We need the hub for a concrete mixer's transport wheel, 8,000 a year. It turns on a fixed 25 mm steel axle.

Take the wheel's middle plane as datum. A fixed collar faces the hub 49 mm inboard, and a washer faces it 20.3 mm outboard. The hub must run between them without binding.

A solid rubber tyre is stretched over the hub. Relaxed, its bore is 147 mm and its seat 46 mm wide. In the middle of the bore is a rib 2 mm high, 5 mm wide at its root and 2.5 mm at its crest, which must stop the tyre from walking off. The wheel carries up to 1,000 N standing, and less when it is rolled empty over kerbs and rubble. Expect grit, cement water and frost.

A plain plastic hub can run on the steel axle without a bearing. The nave is 68.5 mm long. It reaches 48.5 mm inboard and 20 mm outboard, which leaves 0.8 mm of end play and needs no spacers. The bore is 25.6 mm at the middle and opens slightly toward both ends, for draft. So the axle bears near the middle only, not along the whole nave. Pressed in by 0.05 mm, it touches a patch 9 mm long and 14 mm wide that narrows to its ends, about 80 mm²: 1,000 N over that is some 12 MPa. Polypropylene yields at about 25 MPa, so the hub holds, but the middle of the bore will creep and wear a little looser until more of the nave bears.

I mould it in polypropylene, which does not rust. It must be an impact copolymer: the plain homopolymer turns brittle near 0 °C, and this wheel meets kerbs in frost. The rim is 150 mm across, so it stretches the tyre by 2%, and a groove takes the tyre's rib. That groove needs two slides in the mould.

A 3 mm web joins nave and rim. Six hollow ridges on each side, staggered, stiffen it against side knocks. Solid ridges of that height would cool slowly and sink; these have walls of about 2.4 to 3.2 mm.

The model, in CadQuery:

```python
"""Wheel hub. Parted at z = 0; the spokes are hollow ridges in the web, to each side in turn."""

import cadquery as cq

AXLE_D = 25
COLLAR_Y = 306
COLLAR_T = 4
WHEEL_Y = 359
HUB_D = 150
HUB_W = 46
HUB_WALL = 3
SPOKES = 6
NAVE_D, NAVE_OUT = 32, 20
TYRE_RIB, RIB_W = 2, 2.5  # a ring in the tyre sits in a groove of the hub
NAVE_IN = WHEEL_Y - COLLAR_Y - COLLAR_T - 0.5


def revolved(section):
    """A list of (r, z) corners, turned about z."""
    return cq.Workplane("XZ").polyline(section).close().revolve(360, (0, 0, 0), (0, 1, 0))


def spoke_ridge(inset):
    """The solid body of one ridge, along x; with an inset, the body of its hollow."""
    start, end = NAVE_D / 2 - 3, HUB_D / 2
    return (
        cq.Workplane("YZ", origin=(start, 0, 0))
        .ellipse(3.8 - inset, 13 - inset)
        .workplane(offset=end - start)
        .ellipse(13 - inset, 17 - inset)
        .loft()
    )


r, half, nave, bore, web = HUB_D / 2, HUB_W / 2, NAVE_D / 2, AXLE_D / 2 + 0.3, HUB_WALL / 2
ridge = spoke_ridge(0).intersect(
    revolved([(nave - 1, 0), (r - 2.5, 0), (r - 2.5, half), (nave - 1, half)])
).translate((0, 0, -1))
hollow = spoke_ridge(2.4).intersect(
    revolved([(nave + 0.7, 0), (r - 3.7, 0), (r - 4.1, half), (nave + 1.1, half)])
).translate((0, 0, -web - 0.3))

hub = revolved([
    (r - TYRE_RIB, -RIB_W / 2), (r - TYRE_RIB, RIB_W / 2), (r, RIB_W), (r - 0.4, half),
    (r - 3, half), (r - 3.5, web), (nave + 0.5, web), (nave, NAVE_OUT),
    (bore + 0.25, NAVE_OUT), (bore, 0), (bore + 0.5, -NAVE_IN), (nave - 0.2, -NAVE_IN),
    (nave + 0.5, -web), (r - 3.5, -web), (r - 3, -half), (r - 0.4, -half), (r, -RIB_W),
])
for flip, turn in ((0, 0), (180, 180 / SPOKES)):
    angles = [turn + i * 360 / SPOKES for i in range(SPOKES)]
    side_ridge = ridge.rotate((0, 0, 0), (1, 0, 0), flip)
    side_hollow = hollow.rotate((0, 0, 0), (1, 0, 0), flip)
    for angle in angles:
        hub = hub.union(side_ridge.rotate((0, 0, 0), (0, 0, 1), angle))
    for angle in angles:
        hub = hub.cut(side_hollow.rotate((0, 0, 0), (0, 0, 1), angle))

result = hub
```
